An upright steel plate, 15 mm thick, hangs behind a travelling boom and carries the moving end of a cable chain at its lower left. The plate's upper part is 510 mm wide, and its right edge is 540 mm high. The chain runs along the plate's face, so its pull lies in the plate's plane. Square to its face the plate is too limber: up to 300 N is to be allowed for there, for the chain's sideways sway. Two identical stiffeners are to stand upright on its back, flush with the two sides of the 510 mm width and with the top edge. A level cross bar, 100 mm square, will be welded between them at the top. For 40 machines a year we need 80.

A stiffener against bending out of the plate needs depth behind it. Flat ribs would give depth but little resistance to twist, and the cross bar would have only an edge to meet. A square hollow section gives both, and needs only a saw cut.

At 100 x 100 x 4 mm it has the same width as the cross bar, so the two lie flush front and back. Between its 6 mm corners the post's face is flat over 88 mm: the bar's upper and lower walls meet the flat, but its front and back walls end over the rounded corners, where the weld must fill the gap. Its second moment is 2.3 million mm⁴, against 0.14 million for the whole 510 mm of plate. One post is therefore about 16 times as stiff as the plate it supports.

The length is 540 mm, the height of the plate's right edge, so the post on that side ends flush at top and bottom. Both ends are square. S235 welds readily to the plate, and stress is no issue at this load.

The model, in CadQuery:

```python
"""Hanger post."""

import cadquery as cq

HANGER_POST = (100, 100, 4)
HANGER_POST_L = 540


def box_tube(size, length, corner=None):
    """Hollow section along z."""
    w, h, wall = size
    corner = corner or 1.5 * wall
    outer = cq.Workplane("XY").rect(w, h).extrude(length).edges("|Z").fillet(corner)
    inner = (
        cq.Workplane("XY")
        .rect(w - 2 * wall, h - 2 * wall)
        .extrude(length)
        .edges("|Z")
        .fillet(corner - wall)
    )
    return outer.cut(inner)


result = box_tube(HANGER_POST, HANGER_POST_L)
```
